We need the bed of a small linear stage, 1,200 a year. Datum: middle of the underside at the motor end; x along, y across, z up.

- End plates close it at x 0 and 198. Each brings two M5 screws, up to 12 deep, at y ±9.25 and two 3 mm pins, 6 deep, at y ±17, all at z 8.5.
- A 12 mm rail, 190 long, lies straight at z 12.5. Eight M3 screws, every 25 mm from x 12, pull on bought nuts 8 wide that need 4.5 mm of depth.
- The rail's block, 27 wide, runs from z 15.5 up. The carriage passes at z 24.
- Motor screw tips limit the width to 43.
- Users slide M4 square nuts, 7 x 7 x 2.2, along both sides and in two rows below, 30 apart.

An end plate may pull 1,360 N at z 42.5. Dry air. Keep it light.

Nuts that slide along the whole length mean a constant section, and 1,200 pieces are about 240 m a year, so I extrude it in 6063-T6. The die makes the two slots below, one in each side and the rail's slot.

The section is 41 x 23.5 mm, which clears the motor screws by about 1 mm a side and the carriage by 0.5 mm. Its channel is 28.5 wide, leaving the block 0.75 mm a side.

An extruded floor is not straight enough for a rail. I leave it at z 13.5 and mill a bed to 12.5. The bed is 12.2 wide and set off-centre, so the rail bears on its far shoulder and still lies on the centre line.

Two 4.2 mm cores run through the section and are tapped M5, 14 mm deep, at each end. The pin holes are reamed to 2.98 mm for a press fit and are 7 mm deep. Clear anodised.

CAD program (CadQuery, mm):

```python
"""Base."""

import cadquery as cq

EDGE = 0.3  # broken edges and mouths of holes
PITCH = {1.6: 0.35, 3: 0.5, 4: 0.7, 5: 0.8, 28: 1}  # ISO 261
REAM_STOCK, REAM_RUN_OUT = 0.2, 0.8  # a reamed hole is drilled so much smaller and deeper
BASE_L, BASE_W, BASE_H = 198, 41, 23.5
BASE_R, DIE_R = 0.8, 0.4
CHANNEL_W, FLOOR_Z = 28.5, 13.5
SEAT_W, SEAT_Z = 12.2, 12.5  # milled bed; its far shoulder is the rail's datum
SIDE_SLOT_Z = 17.7
M4_SLOT = (4.3, 1.5, 7.4, 2.6)  # opening, lip, width and depth of the room for DIN 562 M4 nuts
RAIL_SLOT = (5.1, 2.8, 8.4, 4.5)  # the same for the rail's nuts: a size 5 slot once the bed is milled
FOOT_SLOT_PITCH = 30  # between the middles of the two underside slots
CORE_PITCH, CORE_Z, CORE_M, CORE_THREAD_L = 18.5, 8.5, 5, 14
DOWEL_PITCH, DOWEL_D, DOWEL_L, DOWEL_OUT = 34, 3, 10, 4  # ISO 8734, two to each plate
DOWEL_PRESS = 0.02
BASE_REAM_L = DOWEL_L - DOWEL_OUT + 1
RAIL_W = 12
UPRIGHT = (False, True, False)
CORES = [(side * CORE_PITCH / 2, CORE_Z) for side in (-1, 1)]
DOWELS = [(side * DOWEL_PITCH / 2, CORE_Z) for side in (-1, 1)]
CORNERS = "(<Y or >Y) and (<Z or >Z)"


def bar(width, height, y=0, z=0):
    """A bar as long as the base, standing on z."""
    return cq.Workplane().box(BASE_L, width, height, centered=UPRIGHT).translate((0, y, z))


def t_slot(opening, lip, width, depth):
    """A nut slot along x that opens at z = 0 and lies toward +z."""
    return bar(opening, lip).union(bar(width, depth, z=lip))


def base_profile():
    profile = bar(BASE_W, BASE_H).cut(bar(CHANNEL_W, BASE_H, z=FLOOR_Z))
    for side in (-1, 1):
        side_slot = t_slot(*M4_SLOT).rotate((0, 0, 0), (1, 0, 0), side * 90)
        profile = profile.cut(side_slot.translate((0, side * BASE_W / 2, SIDE_SLOT_Z)))
        profile = profile.cut(t_slot(*M4_SLOT).translate((0, side * FOOT_SLOT_PITCH / 2, 0)))
    rail_slot = t_slot(*RAIL_SLOT).rotate((0, 0, 0), (1, 0, 0), 180)
    profile = profile.cut(rail_slot.translate((0, 0, FLOOR_Z)))
    profile = profile.edges(f"|X exc ({CORNERS})").fillet(DIE_R)
    profile = profile.edges(f"|X and ({CORNERS})").fillet(BASE_R)
    return (
        profile.faces(">X").workplane(origin=(0, 0, 0))
        .pushPoints(CORES).hole(CORE_M - PITCH[CORE_M])
    )


base = base_profile().cut(bar(SEAT_W, FLOOR_Z - SEAT_Z, y=(RAIL_W - SEAT_W) / 2, z=SEAT_Z))
for end in ("<X", ">X"):
    for points, d, depth in (
        (CORES, CORE_M, CORE_THREAD_L),
        (DOWELS, DOWEL_D - REAM_STOCK, BASE_REAM_L + REAM_RUN_OUT),
        (DOWELS, DOWEL_D - DOWEL_PRESS, BASE_REAM_L),
    ):
        base = base.faces(end).workplane(origin=(0, 0, 0)).pushPoints(points).hole(d, depth)

# mouths of the holes in both ends
base = (
    base.faces("<X or >X").edges("%CIRCLE")
    .filter(lambda e: e.radius() > BASE_R + DIE_R / 2)
    .chamfer(EDGE)
)

result = base
```
